On the gripping side of each finger of a prosthetic hand, a soft pad must cover the metal link that bends the fingertip. The link is 4 mm wide. Measured from its lower pin, along the link and then forward, its front edge bows out round the finger's worm wheel to 5 mm forward at 8.5 mm, and lies 4 mm forward at 14 mm and 2 mm forward at 22 mm. As the finger closes, link and pad sink together between the finger's side walls, which are 9.8 mm apart, and the fingertip folds over them: in a full fist its hinge comes down to 22.1 mm along the link, at 5 to 6 mm forward, on both sides of a 4.6 mm slot that takes the link. The pad stays on the link for good and presses on whatever the hand holds, with up to 50 N when a heavy bag hangs in the fist. It meets sweat, skin grease and dirt. Each hand has four, so 1,000 are made a year.

Grip and a soft touch call for rubber, and NBR stands skin grease. At 1,000 a year a simple pressing mould is worth its price.

The pad sits astride the link. A 4 mm slot in its back takes the link, so the rubber is bonded on the front edge and on both flanks, and a sideways pull can't peel it from a single narrow face. The slot is open to the back, which lets the pad leave the mould without a side slide.

It is 9.4 mm wide, which leaves 0.2 mm to each side wall when the finger closes. That gives about 2.7 mm of rubber beside the link at the widest place. In front of the link the rubber is about 6 mm thick, enough to yield round a handle.

Along the link it reaches from 7.2 to 22.2 mm. In a full fist the middle of its end just reaches the fingertip's slot, and its rounded corners clear the hinge by only about 0.1 mm, so a longer pad would rub there. Moulded rubber of this length varies by about 0.2 mm, so some pads will rub even as drawn: the upper end must come down to 21.7 mm, which leaves about 0.6 mm. Both ends are rounded off, so that no edge catches as the pad slides in and out.

The part in FreeCAD (millimetres):

```python
"""Proximal pad."""

import math

import FreeCAD as App
import Part
from FreeCAD import Vector

LINK_L = 34.8
LINK_W = 4
LINK_BOW = 3.3
LINK_EYE_R = 2.8
LINK_PAD = [(9, -4.7, 4.7, 1.8, 9.2, 3, 3, 5), (14, -4.7, 4.7, -0.2, 10.2, 3, 3, 4), (17.5, -4.7, 4.7, -1.8, 9.4, 3, 3, 2.8)]
LINK_PAD_Z = (7.2, 22.2)


def sin(degrees):
    return math.sin(math.radians(degrees))


def cos(degrees):
    return math.cos(math.radians(degrees))


def slab(corners, width):
    """A side view (y, z), given a width about x = 0."""
    points = [Vector(-width / 2, c[0], c[1]) for c in corners]
    solid = Part.Face(Part.makePolygon([*points, points[0]])).extrude(Vector(width, 0, 0))
    for y, z, radius in (c for c in corners if len(c) > 2):
        edges = [e for e in solid.Edges if (e.CenterOfMass - Vector(0, y, z)).Length < 1e-3]
        solid = solid.makeFillet(radius, edges)
    return solid


def running(steps):
    """The distance covered before each step, and after the last."""
    run = [0]
    for step in steps:
        run.append(run[-1] + step)
    return run


def even(rows, count):
    """Rows at even steps, on curves that pass through the given ones and never overshoot them."""
    steps = [math.hypot(b[0] - a[0], max(abs(v - u) for u, v in zip(a[1:5], b[1:5]))) for a, b in zip(rows, rows[1:])]
    rates = [[(v - u) / h for u, v in zip(a, b)] for a, b, h in zip(rows, rows[1:], steps)]
    slopes = [rates[0], *([2 * p * q / (p + q) if p * q > 0 else 0 for p, q in zip(a, b)] for a, b in zip(rates, rates[1:])), rates[-1]]
    run, out = running(steps), []
    for i in range(count):
        s = i * run[-1] / (count - 1)
        k = min(sum(u <= s for u in run), len(steps)) - 1
        t, h = (s - run[k]) / steps[k], steps[k]
        out.append([(1 + 2 * t) * (1 - t) ** 2 * a + t * (1 - t) ** 2 * h * p + t * t * (3 - 2 * t) * b + t * t * (t - 1) * h * q
                    for a, b, p, q in zip(rows[k], rows[k + 1], slopes[k], slopes[k + 1])])
    return out


def dome(row, top):
    """Rows that round a body off, from its last full row to a small flat top."""
    return [(row[0] + (top[0] - row[0]) * sin(a) / sin(80), *(u + (v - u) * (1 - cos(a)) / (1 - cos(80)) for u, v in zip(row[1:], top[1:]))) for a in range(16, 81, 16)]


def tip(row, z, wide=0.17, thick=0.17):
    """Rows that close a body at z."""
    _, x0, x1, y0, y1, back, front, mid = row
    return dome(row, (z, x0 * wide, x1 * wide, mid + (y0 - mid) * thick, mid + (y1 - mid) * thick, back, front, mid))


def ring(points):
    """A smooth closed curve through the points."""
    way = (points[1] - points[-1]) * (2 / 3) - (points[2] - points[-2]) * (1 / 12)
    count = len(points)
    # Cubic spline with one knot per point; the end poles set the tangent at the seam
    poles = [points[0] + way * (1 / 3), *points[1:], points[0] - way * (1 / 3)]
    for _ in range(50):
        for i in range(1, count):
            a = 1 / 4 if i == 1 else 1 / 6
            b = 1 / 4 if i == count - 1 else 1 / 6
            poles[i] = (points[i] - poles[i - 1] * a - poles[i + 1] * b) * (1 / (1 - a - b))
    curve = Part.BSplineCurve()
    curve.buildFromPolesMultsKnots([points[0], *poles, points[0]], [4, *[1] * (count - 1), 4], [float(k) for k in range(count + 1)], False, 3)
    return Part.Wire([curve.toShape()])


def section(count, z, x0, x1, y0, y1, back, front, mid):
    """One row as a closed curve through count points."""
    fine = []
    for a in (70 + k / 2 for k in range(721)):
        power, depth = (front, y1 - mid) if sin(a) > 0 else (back, y0 - mid)
        x = (x0 + x1) / 2 + (x1 - x0) / 2 * math.copysign(abs(cos(a)) ** (2 / power), cos(a))
        fine.append(Vector(x, mid + depth * abs(sin(a)) ** (2 / power), z))
    run = running([(b - a).Length for a, b in zip(fine, fine[1:])])
    points = []
    for k in range(count):
        s = run[-1] * k / count
        i = sum(u <= s for u in run) - 1
        points.append(fine[i] + (fine[i + 1] - fine[i]) * ((s - run[i]) / (run[i + 1] - run[i])))
    return ring(points)


def body(rows, around=20, along=20):
    """A smooth solid along z through the rows."""
    return Part.makeLoft([section(around, *row) for row in even(rows, along)], True, False, False, 8)


def link_pad_body():
    return body([*tip(LINK_PAD[0], LINK_PAD_Z[0], 0.6, 0.6)[::-1], *LINK_PAD, *tip(LINK_PAD[-1], LINK_PAD_Z[1], 0.5, 0.3)], 16, 18)


def link_pad_groove():
    """The pad sits astride the link."""
    r, bow = LINK_EYE_R, LINK_BOW
    return slab([(-20, -r), (r - 0.6, -r), (bow + 2.2, 8.5, 12), (1.8, 22, 30), (2.3, LINK_L + 2.4), (-20, LINK_L)], LINK_W)


result = link_pad_body().cut(link_pad_groove())
Part.show(result)
```
